- The front half of a round floor robot needs a shell that takes knocks and passes them to a sensor. The robot weighs 3.8 kg and drives at 0.3 m/s.
- Datum: robot's centre; the nose points to −y; heights are from the floor. The shell moves 4 mm to the rear. The fixed rim behind it begins at y = −2.
- Top: it slides on a flat ledge at 79.2, of radius 158. The deck inside it ends at radius 143.5.
- Bottom: a separate strip guides it, with its top at 23.5 and six 2.5 mm holes 165 mm from a point 3 mm ahead of the datum, at ±16, ±49 and ±82 degrees from the nose.
- Return spring: a leaf 8 mm high, from 41.8 up, presses forward with 1.6 to 3 N in all, at x = ±71, y = −148.7.
- Four infrared sensors, at height 57 and radius 153.75, look outward at 0, ±43 and −55 degrees from the nose.
- A tinted strip, 2 mm thick and 41 to 71 high, covers them, ends at y = −32 on both sides and must lie flush.
- Yearly need: 300,000.

At 0.3 m/s the robot's 3.8 kg carry 0.17 J. Over the 4 mm the leaf takes up only 2.3 N × 0.004 m, about 0.01 J, so the other 0.16 J comes as a blow at the end of the travel. If shell and stops then give by 1 mm, that is about 160 N on average, so the shell needs toughness more than strength. I mould it in PC-ABS.

The wall is about 2.6 mm thick low down and about 3.9 mm at the tinted strip, where a recess takes half of it. The top turns inward to a lip that rides 0.2 mm above the ledge and holds the shell up. Six posts along the wall take the lower strip's screws.

A rib stands 1.2 mm proud near the bottom, so it touches a wall before the glossy strip does. Two inner ribs at x = ±71 meet the leaf.

The sensor windows are 14 mm high and all drawn toward the nose. One slide therefore forms them together with the recess and the groove over the rib.

The part in CadQuery (millimetres):

```python
"""Bumper, drawn about its own centre, which lies 3 mm ahead of the robot's (at y = -3); heights are from the floor."""

import math
import cadquery as cq

WALL = 2.0
FLOOR_WALL = 2.5
DRAFT, TALL_DRAFT = 1.0, 0.6
SMALL_PILOT = 1.75
SMALL_BOSS = 5.0
RIM_TOP = 84.5
RIM_EDGE = 83.5
PLATE_TOP = 79.2
BUMPER_R = 169.0
BUMPER_Y = -3.0
BUMPER_IN = 148.5
BUMPER_END_Y = -11.5
BUMPER_Z = 23.5
BAND_Z, BAND_TOP, BAND_END_Y = 41.0, 71.0, -32.0
BUMPER_WALL = 4.4  # from BUMPER_R to the inside at the top; the drafts leave a wall of 3.9 at the band, which is recessed by half
RIB_Z, RIB_TOP, RIB_OUT, RIB_END_Y, RIB_GROOVE = 24.5, 35.0, 1.2, -41.0, 0.8
SKIRT_SCREW_R, SKIRT_SCREW_ANGLES = 165.0, (-82, -49, -16, 16, 49, 82)  # from the nose
BOW_Y = -141.1
BOW_Z = 41.8
BOW_T = 0.4
BOW_MIDDLE = 44.0
BOW_ANGLE = 8.5
BOW_RIB_X = 71.0
EYE_Z = 57.0
EYE_ANGLES = (-43, 0, 43)
WALL_EYE_ANGLE = -55
FAR = 200.0


def slope(height, draft=DRAFT):
    return height * math.tan(math.radians(draft))


def post(at, d, z0, z1, draft=DRAFT):
    """A round of diameter d at z0, narrowing toward z1; a negative draft widens it."""
    high = z1 - z0
    return cq.Solid.makeCone(d / 2, d / 2 - slope(high, draft), high, cq.Vector(*at, z0), cq.Vector(0, 0, 1))


def turned(*profile):
    """A profile of (r, z), revolved about an upright axis."""
    return cq.Workplane("YZ").polyline(profile).close().revolve(360, (0, 0), (0, 1))


def from_nose(r, angle):
    return r * math.cos(math.radians(angle - 90)), r * math.sin(math.radians(angle - 90))


SKIRT_SCREWS = [from_nose(SKIRT_SCREW_R, a) for a in SKIRT_SCREW_ANGLES]  # from the bumper's centre


def lip(inner, outer):
    """Profile of the bumper's sloping top, from the outer wall's inside round to its outside."""
    return [
        (inner + FLOOR_WALL, RIM_TOP - FLOOR_WALL),
        (inner + FLOOR_WALL - 0.1, PLATE_TOP + 0.2),
        (inner, PLATE_TOP + 0.2),
        (inner + 0.1, RIM_TOP - 0.5),
        (inner + 0.6, RIM_TOP),
        (outer - 0.6, RIM_EDGE),
        (outer, RIM_EDGE - 0.6),
    ]


def leaning(y, z):
    """All beyond y, behind a face that leans by the draft from height z."""
    return (
        cq.Workplane("YZ")
        .polyline([(y - slope(FAR - z, TALL_DRAFT), FAR), (y + slope(z, TALL_DRAFT), 0), (FAR, 0), (FAR, FAR)])
        .close()
        .extrude(FAR, both=True)
    )


def bumper_r(z):
    """The bumper's outside at a height."""
    return BUMPER_R - slope(z - RIB_TOP, TALL_DRAFT)


def band_solid(gap):
    """The glossy band, or with a gap its recess."""
    z0, z1 = BAND_Z - gap, BAND_TOP + gap
    ring = turned(
        (bumper_r(z0) + gap, z0),
        (bumper_r(z1) + gap, z1),
        (bumper_r(z1) - WALL, z1 - 0.5),
        (bumper_r(z0) - WALL, z0 + 0.5),
    )
    return ring.cut(leaning(BAND_END_Y - BUMPER_Y + 2 * gap, BAND_Z))


def eye_window(angle):
    """Opening behind the band, drawn toward the nose."""
    x, y = from_nose(BUMPER_R, angle)
    outline = cq.Sketch().rect(14, -y / 8).vertices().fillet(3)
    return cq.Workplane("ZX", origin=(x, y - 20, EYE_Z)).placeSketch(outline).extrude(38, taper=DRAFT)


inside, top_r = BUMPER_R - FLOOR_WALL, bumper_r(RIM_EDGE)
bumper = turned(
    (BUMPER_R + 0.1, BUMPER_Z),
    (inside, BUMPER_Z),
    (inside - 0.2, BAND_Z - 3),
    (BUMPER_R - BUMPER_WALL + 0.5, BAND_Z - 1),
    (BUMPER_R - BUMPER_WALL, RIM_EDGE - FLOOR_WALL),
    *lip(BUMPER_IN, top_r),
    (BUMPER_R, RIB_TOP),
)

rib_end = leaning(RIB_END_Y - BUMPER_Y, RIB_Z)
rib = turned(
    (BUMPER_R - 1, BUMPER_Z),
    (BUMPER_R + RIB_OUT - 0.5, BUMPER_Z),
    (BUMPER_R + RIB_OUT, RIB_Z),
    (BUMPER_R + RIB_OUT - 0.2, RIB_TOP - 1),
    (BUMPER_R - 1, RIB_TOP + 0.6),
)
bumper = bumper.union(rib.cut(rib_end))

for p in SKIRT_SCREWS:
    bumper = bumper.union(post(p, SMALL_BOSS - 0.4, BUMPER_Z, RIM_EDGE - 1, -TALL_DRAFT))

groove = turned(
    (BUMPER_R + 0.2, RIB_TOP - 0.1),
    (BUMPER_R - RIB_GROOVE, RIB_TOP),
    (BUMPER_R - RIB_GROOVE, RIB_TOP + RIB_GROOVE),
    (BUMPER_R + 0.2, RIB_TOP + RIB_GROOVE + 0.1),
)
bumper = bumper.cut(groove.cut(rib_end))

seat = BOW_Y - BUMPER_Y - BOW_T + 0.1 - slope(BOW_RIB_X - BOW_MIDDLE / 2, BOW_ANGLE)
bow_rib_height = RIM_EDGE - BOW_Z
widening = 2 * slope(bow_rib_height, TALL_DRAFT)
for side in (1, -1):  # the leaf presses on these
    top = cq.Plane((side * (BOW_RIB_X - 0.8), seat - 2.3, RIM_EDGE - 1), (1, 0, 0), (0, 0, -1))
    bumper = bumper.union(
        cq.Workplane(top).rect(1.6 + widening, 4.6 + widening).extrude(bow_rib_height, taper=TALL_DRAFT)
    )

bumper = bumper.cut(leaning(BUMPER_END_Y - BUMPER_Y, BUMPER_Z)).cut(band_solid(0.2))
for angle in (*EYE_ANGLES, WALL_EYE_ANGLE):
    bumper = bumper.cut(eye_window(angle))

# cored pilot holes with a lead-in
for p in SKIRT_SCREWS:
    bumper = bumper.cut(post(p, SMALL_PILOT, BUMPER_Z, BUMPER_Z + 9, TALL_DRAFT))
    bumper = bumper.cut(post(p, SMALL_PILOT + 0.8, BUMPER_Z - 0.1, BUMPER_Z + 0.35, 45))

result = bumper
```
